This is the top surface of a drone's detachable left outer wing, left as seen from the front. Rigid foam, 48 kg/m³, is poured under it once the wing is closed, and bonds to it.

Datum: x outward from the aircraft's middle, y aft from the straight leading edge, z up from the chord plane.

- Root at x 436.4, chord 220; tip joint at x 1410, chord 101; straight taper.
- Upper surface height: 8.4% of chord at most, straight from 60% of chord to the trailing edge.
- Lower skin: meets it on the chord plane, 0.18 bond line.
- Aileron: x 701 to 1409; its hinge line is 38.3 ahead of the trailing edge, with 0.8 free ahead of the line.
- A catch post, 8.4 diameter, stands at x 441, y 21.
- Load: 92 N net lift on the whole panel.
- Sun, showers, van transport.
- 200 a year.

The surface must be smooth outside, light and repeatable for 200 a year. I form it from polycarbonate sheet in a hollow tool, rout it and paint it. Parting on the chord plane lets the leading edge draw without an undercut.

The wall is 1.05 mm. Alone, so thin a skin would wrinkle in compression under lift; the bonded foam supports nearly all of it, so it needs no stringers. Straight lines join root and tip sections, which keeps the tool simple.

The lower edge stops 0.09 mm above the chord plane, half the bond line. Towards the trailing edge the skin feathers out on that plane, so the closed edge is only about 0.8 mm thick.

From x 700 to the tip the rear is cut away 39.1 mm ahead of the trailing edge, on the line that the aileron needs. The inner corner has a 1.8 mm radius against cracking. A 9 mm slot, open at the root, clears the catch post by 0.3 mm a side.

CAD program (build123d, mm):

```python
"""Left upper skin. It lies at negative x: outward is -x here."""

import math
from build123d import *

PART = 0.09  # half the epoxy line between two half shells
ROOT_CHORD, TIP_CHORD, PANEL_X, TIP_X, PANEL_GAP = 220, 101, 436, 1410, 0.4
WING_FOIL = (0.084, -0.046)
SKIN, EDGE = 1.05, 0.4  # skin, and half the trailing edge
BOOM_KNOBS = [(21, 17.5, 27), (139, 12.5, 19)]  # y, top of the spacer's head, length of the spacer
CATCH_X = 441
CATCH_POST_D = 8.4
FLAP_CHORD = 38
HINGE_GAP = 0.8
AILERON_X = 700
AILERON_SERVO_X = 868
AILERON_HINGE_Z = 1.1
BAY_AT = (-17, -56)
BAY = (54, 50)
LID_Z = -7.5
RIGHT, LEFT = 1, -1
TAPER = (ROOT_CHORD - TIP_CHORD) / (TIP_X - PANEL_X)
SWEEP = math.degrees(math.atan(TAPER))
FLAP_DEPTH = FLAP_CHORD / math.cos(math.atan(TAPER))
PANEL_ROOT = PANEL_X + PANEL_GAP


def rise(y, chord, high):
    """Height of one face: a four-digit nose to 60% of the chord, and straight from there."""
    s = min(max(y / chord, 0), 0.6) / 0.6 * 0.7
    z = abs(high) * chord * 10 * (0.2969 * s ** 0.5 - 0.126 * s - 0.3516 * s ** 2 + 0.2843 * s ** 3 - 0.1015 * s ** 4)
    return z + (EDGE - z) * max(y / chord - 0.6, 0) / 0.4


def face_z(y, chord, high, wall=0):
    """z of the upper or lower face at y, or of the inside of its wall."""
    return math.copysign(1, high) * min(rise(y + wall * math.sin(a), chord, high) - wall * math.cos(a) for a in (k * math.pi / 60 for k in range(-30, 31)))


def face_edges(x, lead, chord, high, wall, end):
    """Curve and straight of one face, from the leading edge to y = end."""
    ys = [wall + (0.6 * chord - wall) * (k / 14) ** 2 for k in range(15)]
    points = [Vector(x, lead + y, face_z(y, chord, high, wall) if k else 0) for k, y in enumerate(ys)]
    last = Vector(x, lead + end, face_z(end, chord, high, wall))
    ways = [Vector(0, 0.03 * abs(points[1].Z), points[1].Z), (last - points[-1]).normalized() * (ys[-1] - ys[-2])]
    return [Edge.make_spline(points, ways, parameters=list(range(15)), scale=False), Edge.make_line(points[-1], last)]


def skin_section(x, lead, chord, high):
    """Edges of one skin, which feathers out on the chord plane."""
    outer = face_edges(x, lead, chord, high, 0, chord)
    feather = 0.4 * chord * face_z(chord, chord, high, SKIN) / (face_z(chord, chord, high, SKIN) - face_z(0.6 * chord, chord, high, SKIN))
    inner = face_edges(x, lead, chord, high, SKIN, chord - feather)
    foot = Vector(x, lead + chord, 0)
    return [*outer, Edge.make_line(outer[1] @ 1, foot), Edge.make_line(foot, inner[1] @ 1), *inner[::-1], Edge.make_line(inner[0] @ 0, outer[0] @ 0)]


def ruled(sections):
    """A solid with straight lines between matching sections."""
    faces = [Face.make_surface_from_curves(p, q) for a, b in zip(sections, sections[1:]) for p, q in zip(a, b)]
    return Solid(Shell([Face(Wire(sections[0])), Face(Wire(sections[-1])), *faces])).fix()


def wing_station(x):
    return x, 0, ROOT_CHORD - TAPER * max(abs(x) - PANEL_X, 0)


def aileron_hinge(side, x):
    """On the aileron's hinge line at x, in the wing's frame: y runs along the middle of the wedge."""
    droop = math.degrees(math.atan(AILERON_HINGE_Z / FLAP_CHORD))
    return Pos(side * x, wing_station(x)[2] - FLAP_DEPTH, AILERON_HINGE_Z) * Rot(0, 0, -side * SWEEP) * Rot(-droop, 0, 0)


AILERON_BAY = aileron_hinge(RIGHT, AILERON_SERVO_X)


def mirrored(piece):
    with BuildPart() as other:
        add(piece)
        mirror(about=Plane.YZ, mode=Mode.REPLACE)
    return other.part


def skin(stations, high, cutouts=None):
    """The upper or lower skin through those stations, with what is trimmed out of it."""
    with BuildPart() as sheet:
        add(ruled([skin_section(*station, high) for station in stations]))
        split(bisect_by=Plane.XY.offset(math.copysign(PART, high)), keep=Keep.TOP if high > 0 else Keep.BOTTOM)
        extrude(cutouts, amount=30, both=True, mode=Mode.SUBTRACT)
    return sheet.part


def bay_window(place):
    """The opening under a servo, seen along z."""
    middle = place * Pos(*BAY_AT, LID_Z)
    with BuildSketch() as window:
        with Locations((middle.position.X, middle.position.Y)):
            RectangleRounded(BAY[0] + 0.4, BAY[1] + 0.4, 4, rotation=math.degrees(math.atan2(place.x_axis.direction.Y, place.x_axis.direction.X)))
    return window.sketch


def panel_cutouts(upper):
    hinge = lambda x: (x, wing_station(x)[2] - FLAP_DEPTH - HINGE_GAP)
    with BuildSketch() as cutouts:
        Polygon(hinge(AILERON_X), hinge(TIP_X + 8), (TIP_X + 8, ROOT_CHORD - 20), (AILERON_X, ROOT_CHORD - 20), align=None)
        fillet(cutouts.vertices().group_by(Axis.X)[0].sort_by(Axis.Y)[0], 1.8)
        if upper:
            SlotCenterPoint((PANEL_X, BOOM_KNOBS[0][0]), (CATCH_X, BOOM_KNOBS[0][0]), CATCH_POST_D + 0.6)
        else:
            add(bay_window(AILERON_BAY))
    return cutouts.sketch


PANEL_STATIONS = [wing_station(x) for x in (PANEL_ROOT, TIP_X)]
upper = True
side = LEFT

right = skin(PANEL_STATIONS, WING_FOIL[not upper], panel_cutouts(upper))

result = right if side == RIGHT else mirrored(right)
```
